- Covers and spreads the light of a lamp board under each motor pod of a small quadcopter; 80,000 a year.
- Datum: the pod's bottom face, on the pod's axis, heights upward.
- Pod: recess 20 mm across at the mouth, outside 22.2 mm, both centred 0.2 mm off the axis there. Its floor lies from 6.7 to 7.9 mm up, with two opposite slots 3.4 mm wide, reaching from 6.8 to 8.48 mm off the axis.
- Motor: stands on the pod's floor. Its base is 13 mm across, and its rotor turns from 11.1 mm up.
- Lamp board: 17.3 mm disc, 0.8 mm thick, underside at 0.7 mm, lamps facing down. Two notches in line with the slots are 3.5 mm wide and reach in to 7.1 mm off the axis. Posts in the pod stop it from above.
- Three motor screws sit above the board, so the cover must come off for service and go back on.
- Worst load: 24 N upward on its lowest point, in a landing on one corner. Outdoors, 0 to 40 °C.

The cover has to pass light, take a knock and flex as a snap, which suits white polycarbonate. One moulding does all three jobs.

The bulge is 14.6 mm across with a 1.1 mm wall. Its 21.2 mm flange bears on the pod's rim, so a landing load goes there and not into the snaps. Taken as a simple cantilever, the flange's 1.1 mm ring sees about 8 MPa at 24 N. A ledge at 0.7 mm carries the board.

Two legs about 3 mm wide pass the board's notches and hook over the pod's floor. Each must bend 0.42 mm to enter. Over 7 mm of free length and 1.15 mm of thickness that is 1.5 % strain. The side that stretches is the outer one, where each leg meets the ring at 1.3 mm. A sharp corner there would at least double the strain, to 3 % or more, and polycarbonate stands about 2.4 % when flexed again and again. So the corner is rounded to 0.5 mm, 0.43 of the leg's thickness, which raises the strain by only about a third: 1.5 % x 1.33 is a peak of about 2 %. The barbs' undersides slope, so they let go when the dome is prised down.

The tool parts at the flange, and two slides free the barbs.

The model, in CadQuery:

```python
"""Light dome."""

from math import radians, sqrt, tan
import cadquery as cq

WALL = 1.0
POD_BOTTOM = -9.6
POD_FLOOR = -1.7
POD_BORE = 9.85
DOME_FLANGE, DOME_RIM, DOME_R, DOME_RISE = 10.6, 1.6, 7.3, 4.0
LEG_R, LEG_WIDTH, BARB, BARB_RAMP = 7.4, 3, 0.5, 0.35
LIGHT_R = 8.65
LIGHT_Z = -8.9


def slope(angle):
    return tan(radians(angle))


def make_light_dome():
    """Its origin is on the pod's bottom face."""
    ball = (DOME_R ** 2 + DOME_RISE ** 2) / (2 * DOME_RISE)
    centre, latch = ball - DOME_RISE - DOME_RIM, POD_FLOOR - POD_BOTTOM + 0.05
    seat, inner = LIGHT_Z - POD_BOTTOM, sqrt((ball - 1.1) ** 2 - (centre + 0.5) ** 2)
    dome = (
        cq.Workplane("XZ")
        .moveTo(0, -DOME_RIM - DOME_RISE)
        .radiusArc((DOME_R, -DOME_RIM), -ball)
        .lineTo(DOME_FLANGE - 0.9, -DOME_RIM)
        .radiusArc((DOME_FLANGE - 0.05, -0.8), -0.85)
        .lineTo(DOME_FLANGE, 0)
        .lineTo(POD_BORE - 0.1, 0)
        .lineTo(POD_BORE - 0.15, 1.0)
        .lineTo(POD_BORE - 0.4, 1.3)
        .lineTo(LIGHT_R + 0.1, 1.3)
        .lineTo(LIGHT_R + 0.08, seat)
        .lineTo(LIGHT_R - 0.5, seat)
        .lineTo(LIGHT_R - 0.6, -0.5)
        .lineTo(inner, -0.5)
        .radiusArc((0, -DOME_RIM - DOME_RISE + 1.1), ball - 1.1)
        .close()
        .revolve(360, (0, 0, 0), (0, 1, 0))
    )

    # two snap legs reach through the pod's floor; their barbs let go when the dome is prised off for the motor's screws
    # each leg's root is rounded on its outer side, which stretches as the leg bends in
    out = LEG_R + WALL
    leg = (
        cq.Workplane("YZ")
        .polyline([
            (LEG_R - 0.15, -0.8), (LIGHT_R + 0.4, -0.8), (LIGHT_R + 0.4, 1.3), (out + 0.05, 1.3),
            (out, latch), (out + BARB, latch + BARB_RAMP), (out + BARB, latch + BARB_RAMP + 0.3),
            (out - 0.3, latch + 1.9), (LEG_R, latch + 1.9),
        ])
        .close()
        .extrude(2, both=True)
        .edges("|X")
        .edges(cq.selectors.NearestToPointSelector((0, out + 0.05, 1.3)))
        .fillet(0.5)
    )
    inset = 12 * slope(0.7)
    sides = (
        cq.Workplane("XY", origin=(0, 8, -1))
        .rect(LEG_WIDTH + 0.2, 6)
        .workplane(offset=12)
        .rect(LEG_WIDTH + 0.2 - 2 * inset, 6 - 2 * inset)
        .loft(ruled=True)
    )
    leg = leg.intersect(sides)
    return dome.union(leg).union(leg.mirror("XZ"))


result = make_light_dome()
```
